Close the rear end of an air cylinder's barrel and let air in behind the piston. The datum is the face that the barrel tube bears on; z runs rearward.

- Tube: 50.8 mm bore, 57.15 mm outside, sealed by a bought O-ring of 1.78 mm cord.
- Piston: 50.3 mm across with 0.5 mm edge chamfers. The rod's end leaves a recess in the middle of its rear face, 20.05 mm across and 0.6 mm deep. It stops against this piece at z = -6.35 mm.
- A pivot mount, 63.5 mm square, bears on the rear face at z = 25.4 mm.
- Four 5/16 in tie rods pass at ±23.37 mm both ways and clamp with 38 kN in all.
- One side takes a 1/4 NPT fitting, centred at z = 14.3 mm. We cut only straight threads.
- Air is 6.9 bar working, 17.2 bar at most. From rest, the piston must start a 75 kg lift.
- Make 1,000 a year, for indoor use, within a 70 mm square.

A 63.5 mm square block matches the mount and fits the opening. It is mild steel, sawn from square bar, milled from three sides and black oxided for indoor use.

A 50.68 mm boss enters the tube, centres it and carries the O-ring. Its end is also the piston's stop.

Air enters through a straight 1/4-18 NPSC thread, where a taper fitting wedges and seals with sealant. It then turns into a 12.7 mm central passage. With the piston flat on the boss, that passage alone would offer air only the piston's recess, 316 mm², or 218 N at 6.9 bar. A relief 38.1 mm across and 0.8 mm deep raises this to 787 N, more than the 736 N weight. Friction may still hold the piston until air creeps under the contact, so the start is to be tested. The ring left outside it, about 770 mm², takes the piston's blow.

The tie-rod holes are 8.4 mm, countersunk to 10 mm at both ends to find the rods.

The model, in CadQuery:

```python
"""Cap."""

from math import radians, tan
import cadquery as cq

IN = 25.4
BORE = 2 * IN
EDGE = 0.4  # edge break
LEAD_IN = 0.5
PORT_THREAD = 13.45
SQUARE = 2.5 * IN
CAP_L = 1 * IN
TIE_SPACING = 1.84 * IN  # NFPA pattern
TIE_HOLE, TIE_MOUTH = 8.4, 10  # countersunk at both ends, to find the standing rods
CAP_PORT_SETBACK = 9 / 16 * IN
PORT_DRILL = 11.7  # 0.06 a side clear of the tight fitting's roots at the mouth; a taper tap takes 7/16 in
PORT_THREAD_L, PORT_MOUTH = 15.5, 14  # 12 of full thread, then the tap's lead
DRILL_POINT = 140  # degrees
CAP_PASSAGE_D, CAP_PASSAGE_L = 0.5 * IN, 7 / 8 * IN
RELIEF_D, RELIEF_L = 1.5 * IN, 0.8  # lets air spread behind the piston
BOSS_D, BOSS_L = BORE - 0.12, 1 / 4 * IN  # centres the tube by its bore, and carries its O-ring
BOSS_RING_Z = 3.4  # from the face that the tube bears on
RING_DEPTH, RING_WIDTH = 1.35, 2.4  # 24% squeeze, 77% fill
BOSS_GROOVE_D = BORE - 2 * RING_DEPTH
CORNERS = [(sx * TIE_SPACING / 2, sy * TIE_SPACING / 2) for sx in (-1, 1) for sy in (-1, 1)]


def half_section(*points):
    """A closed outline of (radius, z) points, to be revolved about z."""
    return cq.Workplane("XZ").polyline(points).close()


def drilled_section(d, depth, z=0):
    """A blind hole from z toward +z, with the drill's point."""
    return half_section((0, z), (d / 2, z), (d / 2, z + depth), (0, z + depth + point_length(d)))


def point_length(d):
    return d / 2 / tan(radians(DRILL_POINT / 2))


def end_block(side, length):
    """A square block with broken edges and the four countersunk tie-rod holes."""
    return (
        cq.Workplane("XY")
        .box(side, side, length, centered=(True, True, False))
        .faces("|Z").edges().chamfer(EDGE)
        .faces(">Z").workplane().pushPoints(CORNERS).hole(TIE_HOLE)
        .faces("|Z").edges("%CIRCLE").chamfer((TIE_MOUTH - TIE_HOLE) / 2)
    )


def tube_boss(z, way):
    """The boss that enters the tube, with its O-ring's groove and lead-in, rising from z along way."""
    rim, floor, near, far = BOSS_D / 2, BOSS_GROOVE_D / 2, BOSS_RING_Z - RING_WIDTH / 2, BOSS_RING_Z + RING_WIDTH / 2
    outline = [(0, 0), (rim, 0), (rim, near), (floor, near), (floor, far), (rim, far), (rim, BOSS_L - LEAD_IN), (rim - LEAD_IN, BOSS_L), (0, BOSS_L)]
    return half_section(*[(r, z + way * rise) for r, rise in outline])


def port(z):
    """A countersunk 1/4 in pipe port in the -y face, drilled on to the centre line."""
    face, sink = -SQUARE / 2, (PORT_MOUTH - PORT_THREAD) / 2
    return (
        cq.Workplane("XY", origin=(0, 0, z))
        .polyline([
            (0, face), (PORT_MOUTH / 2, face), (PORT_THREAD / 2, face + sink), (PORT_THREAD / 2, face + PORT_THREAD_L),
            (PORT_DRILL / 2, face + PORT_THREAD_L), (PORT_DRILL / 2, 0), (0, point_length(PORT_DRILL)),
        ])
        .close()
        .revolve(360, (0, 0, 0), (0, 1, 0))
    )


boss = tube_boss(0, -1).revolve(360, (0, 0, 0), (0, 1, 0))
relief = cq.Workplane("XY", origin=(0, 0, -BOSS_L)).circle(RELIEF_D / 2).extrude(RELIEF_L)
passage = drilled_section(CAP_PASSAGE_D, CAP_PASSAGE_L, -BOSS_L).revolve(360, (0, 0, 0), (0, 1, 0))

cap = (
    end_block(SQUARE, CAP_L)
    .union(boss)
    .cut(relief)
    .cut(passage)
    .cut(port(CAP_PORT_SETBACK))
)

result = cap
```
